Between a robot's forearm and its tilting hand sits this body, which rolls with one reducer and carries the next. Take the wrist centre as datum, x forward and y left. The roll reducer's carrier bolts on at x = -290, with a 136 mm pilot and 24 M10 screws on a 172 circle. The tilt reducer's carrier bolts on at y = -58, with a 96 pilot and 16 M10 on a 160 circle, at 18, 31, 44, 63, 76, 89, 102 and 115° up and down from straight ahead, so that none meets the neck. A sleeve with two drive shafts enters from behind: 100 mm seat, flange face at x = -270, four M6 on a 114 circle. Its barrel is 84 mm in diameter as far forward as x = -62, and its mitre gears need 83 mm of clear bore. A bearing cartridge of 64 mm with four M5 on a 77 circle enters at y = 58. The hand swings ±125° and must meet a 36 x 36 x 10 rubber pad at each end. Each reducer gives 4,200 N m at peak. The wrist is greased inside, splashed outside, and built 600 times a year.

Two bores cross at right angles inside, so I cast the body in ductile iron with a crossed sand core and mill the seats from three sides.

The neck is 112 mm outside and 92 inside. That clears the sleeve and its gears and leaves a 10 mm wall: the tilt reducer's 4,200 N m over a section modulus of 75,000 mm³ bends it at 56 MPa, and the roll reducer's 4,200 N m over twice that modulus twists it at 28 MPa. Together they make √(56² + 3 x 28²) = 74 MPa, under a third of the 250 MPa or so at which common ductile iron yields. Behind it the neck flares to a 208 mm flange, 40 thick. The flange's front face is turned down to 152 mm diameter, so that the M10 heads on the 172 circle sit flat.

On the tilt side a 200 mm flange takes the 16 screws, each on its own spot face, with 22 mm of iron under the head. The other side narrows to about 104 mm round the cartridge. Raised pads above and below the neck carry the two rubber stops. A threaded outlet on top lets old grease out.

The model, in FreeCAD:

```python
"""Wrist body."""

import math
import FreeCAD as App
import Part
from FreeCAD import Vector


class Bolts:
    def __init__(self, m, length, grip, spots):
        self.m, self.length, self.grip, self.spots = m, length, grip, spots


def polar(r, angle):
    return r * math.cos(math.radians(angle)), r * math.sin(math.radians(angle))


def circle(d, count, start=0):
    return [polar(d / 2, start + 360 * k / count) for k in range(count)]


def corners(length, width):
    return [(i * length / 2, j * width / 2) for i, j in ((1, 1), (-1, 1), (-1, -1), (1, -1))]


def mirrored(half):
    """A closed outline from the half that lies above its first axis."""
    return half + [(u, -v) for u, v in reversed(half) if v]


def face(way, x=0, y=0, z=0):
    """The placement at a point whose z looks along an axis, such as "-Y"."""
    normal = Vector(*[int(way[0] + "1") * (way[1] == axis) for axis in "XYZ"])
    x_dir = Vector(0, 0, 1) if way[1] == "X" else Vector(1, 0, 0)
    return App.Placement(Vector(x, y, z), App.Rotation(x_dir, normal.cross(x_dir), normal, "ZXY"))


def shifted(on, u=0, v=0, w=0):
    return on * App.Placement(Vector(u, v, w), App.Rotation())


FOREARM_LENGTH = 1705
STOCK = 4
LEAD_IN, EDGE = 1, 0.5  # chamfers of bores and of turned edges
PITCH = {4: 0.7, 5: 0.8, 6: 1, 8: 1.25, 10: 1.5, 12: 1.75, 16: 2, 20: 2.5}
TAP_DRILL = {4: 3.3, 5: 4.2, 6: 5, 8: 6.8, 10: 8.5, 12: 10.2, 16: 14}
CLEARANCE = {4: 4.5, 5: 5.5, 6: 6.6, 8: 9, 10: 11, 12: 13.5, 16: 17.5, 20: 24}
ZERO_HOLE = (5, 7)  # d, depth: a pair on each axis, by which the encoders are set
WRIST_BOLTS = Bolts(10, 55, 40, circle(172, 24, 7.5))
SLEEVE_BOLTS = Bolts(6, 16, 8, circle(114, 4, 45))
J5_CARRIER_BOLTS = Bolts(10, 35, 22, mirrored([polar(80, a) for a in (18, 31, 44, 63, 76, 89, 102, 115)]))
CARTRIDGE_BOLTS = Bolts(5, 40, 32, circle(77, 4, 45))
J4_REDUCER_LENGTH, J4_REDUCER_PILOT = 80, 136
J5_REDUCER_PILOT, J5_REDUCER_PILOT_LENGTH = 96, 4
JOINT_X = 880
EXTENSION_LENGTH = 455
WRIST_REAR = JOINT_X + EXTENSION_LENGTH + J4_REDUCER_LENGTH - FOREARM_LENGTH
WRIST_SIDE, NECK_BORE, WRIST_BOLT_SEAT = 58, 92, 152
NECK = [(0, WRIST_REAR - STOCK, 0), (208, WRIST_REAR - STOCK, 0), (208, -247, 0), (146, -246, 0), (121, -213, 50), (112, -135, 200), (112, 0, 0), (0, 0, 0)]
WRIST_HUB = [(0, -WRIST_SIDE - STOCK, 0), (200, -WRIST_SIDE - STOCK, 0), (200, -35, 3), (122, -33, 5), (122, 20, 40), (104, WRIST_SIDE + STOCK, 0), (0, WRIST_SIDE + STOCK, 0)]
STOP_PAD, STOP_PAD_X, STOP_PAD_Z = (36, 36, 10), -135, 59
SLEEVE_X = -270
SLEEVE_SEAT = 100
CARTRIDGE_SPIGOT = 64
J5_OUTLET = face("+Z", 0, 6, 61)


def rounded(points):
    """For each corner (point, radius): where its arc starts, its middle, and where it ends."""
    arcs = []
    for before, here, after in zip(points[-1:] + points[:-1], points, points[1:] + points[:1]):
        p, radius = here
        if not radius:
            arcs.append((p, None, p))
            continue
        a, b = (before[0] - p).normalize(), (after[0] - p).normalize()
        half, inward = math.acos(a.dot(b)) / 2, (a + b).normalize()
        centre = p + inward * (radius / math.sin(half))
        arcs.append((p + a * (radius / math.tan(half)), centre - inward * radius, p + b * (radius / math.tan(half))))
    return arcs


def outline(points):
    """A wire of straight sides with rounded corners."""
    arcs = rounded(points)
    edges = []
    for (start, middle, end), following in zip(arcs, arcs[1:] + arcs[:1]):
        if middle is not None:
            edges.append(Part.Arc(start, middle, end).toShape())
        edges.append(Part.LineSegment(end, following[0]).toShape())
    return Part.Wire(edges)


def pad(on, length, width, radius, start, end, draft):
    """A block with rounded corners between two offsets of a plane; it narrows toward the end."""
    inset = (end - start) * math.tan(math.radians(draft))
    bottom = outline([(Vector(u, v, start), radius) for u, v in corners(length, width)])
    top = outline([(Vector(u, v, end), radius - inset) for u, v in corners(length - 2 * inset, width - 2 * inset)])
    return Part.makeLoft([bottom, top], True, True).transformed(on.toMatrix())


def spin(section, on=App.Placement()):
    """Revolves a section of (diameter, z) or (diameter, z, radius) about a plane's normal."""
    points = [(Vector(d / 2, 0, z), rest[0] if rest else 0) for d, z, *rest in section]
    solid = Part.Face(outline(points)).revolve(Vector(0, 0, 0), Vector(0, 0, 1), 360)
    return solid.transformed(on.toMatrix())


def seat(on, d, depth=0, fit=False, over=6):
    section = [(d, -depth), *([(d, -LEAD_IN), (d + 4 * LEAD_IN, LEAD_IN)] if fit else [(d, over)])]
    return [spin([(0, -depth), *section, (0, section[-1][1])], on)]


def holes(on, spots, d, depth, thread=0, sink=None, pitch=None, pointed=False):
    if thread:
        tap_drill = d - pitch if pitch else TAP_DRILL[d]
        section = [(tap_drill, -depth), (tap_drill, -thread), (d, -thread)]
    else:
        section = [(d, -depth)]
    section += [(d, -sink[1]), (sink[0], -sink[1]), (sink[0], 2 * STOCK)] if sink else [(d, EDGE)]
    drill_point = 0.3 * section[0][0] * pointed
    room = spin([(0, -depth - drill_point), *section, (0, section[-1][1])])
    return [room.transformed(shifted(on, u, v).toMatrix()) for u, v in spots]


def tapped(on, bolts):
    thread = math.ceil(bolts.length - bolts.grip + 2 * PITCH[bolts.m])
    return holes(on, bolts.spots, bolts.m, math.ceil(thread + 2.5 * PITCH[bolts.m]), thread)


def cleared(on, bolts, through=None, sink=None):
    return holes(on, bolts.spots, CLEARANCE[bolts.m], (through or bolts.grip) + 1, sink=sink)


def port(on, depth):
    """A grease way, tapped M10 x 1 for a nipple or a plug."""
    return holes(on, [(0, 0)], 10, depth, 10, pitch=1)


def zero_hole(axis, radius):
    """One of two radial holes across a joint. At the axis's zero, gauge pins in them stand in line."""
    return holes(shifted(axis, w=radius), [(0, 0)], *ZERO_HOLE, pointed=True)


WRIST_BODY_CUTS = [
    # carrier face and pilot
    seat(face("-Y", y=-WRIST_SIDE), 206),
    seat(face("-Y", y=-WRIST_SIDE), J5_REDUCER_PILOT, J5_REDUCER_PILOT_LENGTH + 1, fit=True),
    # cartridge face and screws
    seat(face("+Y", y=WRIST_SIDE), 114),
    tapped(face("+Y", y=WRIST_SIDE), CARTRIDGE_BOLTS),
    # carrier bolts
    cleared(face("+Y", y=J5_CARRIER_BOLTS.grip - WRIST_SIDE), J5_CARRIER_BOLTS, sink=(17, 0)),
    # rear face and pilot
    seat(face("-X", WRIST_REAR), 214),
    seat(face("-X", WRIST_REAR), J4_REDUCER_PILOT, SLEEVE_X - WRIST_REAR, fit=True),
    # sleeve seat and screws
    seat(face("-X", SLEEVE_X), SLEEVE_SEAT, 42, fit=True),
    tapped(face("-X", SLEEVE_X), SLEEVE_BOLTS),
    # flange bolts
    cleared(face("-X", WRIST_REAR), WRIST_BOLTS, WRIST_BOLTS.grip + STOCK),
]
WRIST_BODY_PORTS = [port(J5_OUTLET, 20), zero_hole(face("+Y", WRIST_REAR + 12), 104), zero_hole(face("+Z", y=11 - WRIST_SIDE), 100)]


def wrist_body():
    neck = spin(NECK, face("+X"))
    hub = spin(WRIST_HUB, face("+Y"))
    pads = [pad(face(way, STOP_PAD_X), STOP_PAD[0] + 8, STOP_PAD[1] + 8, 8, 44, STOP_PAD_Z, draft=5) for way in ("+Z", "-Z")]
    return neck.multiFuse([hub, *pads]).removeSplitter()


def wrist_core():
    """The hollow of the neck and the hub, with the cartridge bore and its lead-in."""
    neck = spin([(0, WRIST_REAR - 60), (NECK_BORE, WRIST_REAR - 60), (NECK_BORE, -20, 6), (0, -20)], face("+X"))
    # the hub's cone runs from NECK_BORE - 1 at 30 toward 56 at 38, and the cartridge bore cuts it off
    shoulder = 38 - (38 - 30) * (CARTRIDGE_SPIGOT - 56) / (NECK_BORE - 1 - 56)
    mouth = CARTRIDGE_SPIGOT + 4 * LEAD_IN
    hub = spin([
        (0, -WRIST_SIDE - 40),
        (NECK_BORE - 1, -WRIST_SIDE - 40),
        (NECK_BORE - 1, 30, 10),
        (CARTRIDGE_SPIGOT, shoulder),
        (CARTRIDGE_SPIGOT, WRIST_SIDE - LEAD_IN),
        (mouth, WRIST_SIDE + LEAD_IN),
        (mouth, WRIST_SIDE + 40),
        (0, WRIST_SIDE + 40),
    ], face("+Y"))
    return neck.fuse(hub).removeSplitter()


piece = wrist_body().cut(wrist_core())
for rooms in WRIST_BODY_CUTS + WRIST_BODY_PORTS:
    piece = piece.cut(rooms)
bolt_seat = spin([(WRIST_BOLT_SEAT, 0), (220, 0), (220, 8), (WRIST_BOLT_SEAT, 8)], face("+X", WRIST_REAR + WRIST_BOLTS.grip))

result = piece.cut(bolt_seat).removeSplitter()
Part.show(result)
```
